A wheel-end gear box has a hole in its outer face through which a mechanic reaches the axle nut. This part closes the hole and keeps mud and water off the nut. No oil stands behind it. Positions are from the hole's axis and the outer face.

- Hole 55 mm, 56.6 mm at its chamfered mouth.
- Three M6 threads, 13 mm deep, equally spaced on a 70 mm circle.
- A flat gasket, 0.5 mm thick, lies between.
- The nut's head ends 1.5 mm below the outer face and can move 0.3 mm outward.
- Washers of 24 mm diameter sit round bolts 58.6 mm from the axis, in two recesses that cut into the outer face as near as 39.6 mm to the axis.
- Stones and brush strike it; it is removed for axle service.
- 4,800 a year.

The nut stays below the face, so a flat disc is enough and no dome is needed. It is 6061-T6, 88 mm across and 6 mm thick, which is stiff enough to press the gasket between three screws and to take stones.

The disc is turned and parted off from bar, faced on the sealing side, and drilled in a jig.

At a radius of 44 mm it stays 2.6 mm inside the nearest bolt washers, which reach in to 46.6 mm. It overlaps the mouth of the hole by nearly 16 mm, of which 11 mm is seated where the recesses cut in.

The three 6.6 mm holes are countersunk to 13.6 mm, so the screw heads lie flush and brush has nothing to catch. The countersinks leave 2.5 mm of metal beneath them. M6 x 16 screws then reach 9.5 mm into the threads. A 1 mm chamfer breaks the outer edge.

The part in FreeCAD (millimetres):

```python
"""Cap. Z = 0 is its sealing side, which lies on the gasket, 0.5 mm out from the housing's outer face. Z points outward."""

from math import cos, radians, sin

import FreeCAD as App
import Part
from FreeCAD import Vector

EDGE = 1
CAP_PCD = 70
CAP_D, CAP_T, CAP_HOLE_D, CAP_SINK_D = 88, 6, 6.6, 13.6


def polar(r, angle, about=(0, 0)):
    return about[0] + r * cos(angle), about[1] + r * sin(angle)


CAP_SCREWS = [polar(CAP_PCD / 2, radians(90 + 120 * k)) for k in range(3)]  # about the hole's axis

cap = Part.makeCylinder(CAP_D / 2, CAP_T)
cap = cap.makeChamfer(EDGE, [e for e in cap.Edges if e.CenterOfMass.z > CAP_T - 0.01])

sink_depth = (CAP_SINK_D - CAP_HOLE_D) / 2  # 90 degree countersink
for x, y in CAP_SCREWS:
    cap = cap.cut(Part.makeCylinder(CAP_HOLE_D / 2, CAP_T + 2, Vector(x, y, -1)))
    cap = cap.cut(Part.makeCone(CAP_HOLE_D / 2, CAP_SINK_D / 2, sink_depth, Vector(x, y, CAP_T - sink_depth)))

result = cap
Part.show(result)
```
